Design the axle on which a planet gear turns in the last stage of a small gearmotor. It is pressed into a 3 mm hole through a hardened steel carrier 3.5 mm thick, countersunk 0.2 mm deep at the rear face; the gear, 6 mm wide with a 3.06 mm bore, starts 0.2 mm behind the carrier's rear face, and a washer closes the space 0.2 mm behind the gear. The gear pushes sideways with up to 204 N at its middle, in either direction, and turns at up to about 280 rpm in grease that is never renewed; 60,000 axles are needed a year.

The axle is held at one end only, so bending decides. The load acts 0.2 + 0.2 + 3 = 3.4 mm from where the carrier grips, and a 3.012 mm pin then sees 204 × 3.4 / 2.68 = 259 MPa, well within hardened 100Cr6.

One ground diameter does both jobs. It is 0.012 mm tight in the carrier, and leaves 0.048 mm for grease in the gear. The gear runs straight on it at 204 / (3.012 × 6) = 11 MPa, so no bush is needed, but the surface must be hard and smooth.

The length of 9.7 mm fills the carrier and ends level with the gear's rear face, 0.2 mm short of the washer. Both ends have a 0.3 mm chamfer, so the pin starts straight in its hole from either end. At this number it is headed from wire, then hardened and ground.

The part in build123d (millimetres):

```python
"""Output planet pin."""

from build123d import *

EDGE = 0.3  # chamfer of both ends
PIN_D = 3.012
OUTPUT_PIN_L = 9.7


def rims(part, *circles):
    """The round edges about the z axis that have these (diameter, z)."""
    found = part.edges().filter_by(GeomType.CIRCLE)
    return [e for e in found for d, z in circles if abs(2 * e.radius - d) < 1e-4 and (e.arc_center - Vector(0, 0, z)).length < 1e-4]


d = PIN_D
length = OUTPUT_PIN_L
edge = EDGE

with BuildPart() as pin:
    Cylinder(d / 2, length, align=(Align.CENTER, Align.CENTER, Align.MIN))
    chamfer(rims(pin, (d, 0), (d, length)), edge)

result = pin.part
```
